- The stiff base of a forearm or back pad; three per product, 9,000 a year.
- The finished pad is 286 x 132 mm with 24 mm corner radii, including a 1 mm cover all round.
- Its back lies on steel: a 38.1 mm wide tube along the centre line, or brackets.
- Two M8 screws enter from the back, on the centre line, 100 mm either side of the middle. They engage bought T-nuts with a 10 mm barrel, 11 mm long, whose flanges lie on the foam side.
- The cover folds 15 mm behind the pad's edge and is held by 8 mm staples. It must not lift the pad off the steel.
- Load: 600 N, possibly all at one long edge.

Plywood takes staples and T-nuts directly, and a router cuts it without tooling of its own. At 12 mm thick it houses the 11 mm barrel.

The outline is 284 x 130 mm with 23 mm corners, which leaves 1 mm for the cover. A rebate 1 mm deep and 14 mm wide runs round the back, so the folded cover lies flush and the middle bears on the steel. A staple passes through the cover and 7 mm into the 11 mm of wood left there. The back edge is rounded 2 mm where the cover turns over it.

The T-nut holes are 9.9 mm, a tight fit on the barrel. With 600 N at the long edge, 46 mm out from the tube, bending is 27.6 N m on a 6,816 mm³ section, or 4 MPa.

The model, in FreeCAD:

```python
"""Pad board. The middle of its back bears on the steel at z = 0."""

import FreeCAD as App
import Part
from FreeCAD import Vector

PAD_L = 286
PAD_W = 132
PAD_R = 24
COVER, FOLD = 1, 15  # artificial leather, and its margin, which lies in a rebate in the board's back
BOARD, BOARD_EDGE = 12, 2
BOLT_PITCH = 200
NUT_D = 10
NUT_HOLE = NUT_D - 0.1
BOLTS = (-BOLT_PITCH / 2, BOLT_PITCH / 2)


def pad_block(inset, z, height):
    length = PAD_L - 2 * inset
    width = PAD_W - 2 * inset
    block = Part.makeBox(length, width, height, Vector(-length / 2, -width / 2, z))
    corners = [e for e in block.Edges if e.BoundBox.ZLength > height / 2]
    return block.makeFillet(PAD_R - inset, corners)


board = pad_block(COVER, COVER, BOARD - COVER)
back_edges = [e for e in board.Edges if e.BoundBox.ZMax < COVER + BOARD_EDGE]
board = board.makeFillet(BOARD_EDGE, back_edges)
board = board.fuse(pad_block(FOLD, 0, COVER))
for b in BOLTS:
    board = board.cut(Part.makeCylinder(NUT_HOLE / 2, BOARD, Vector(b, 0, 0)))

result = board
Part.show(result)
```
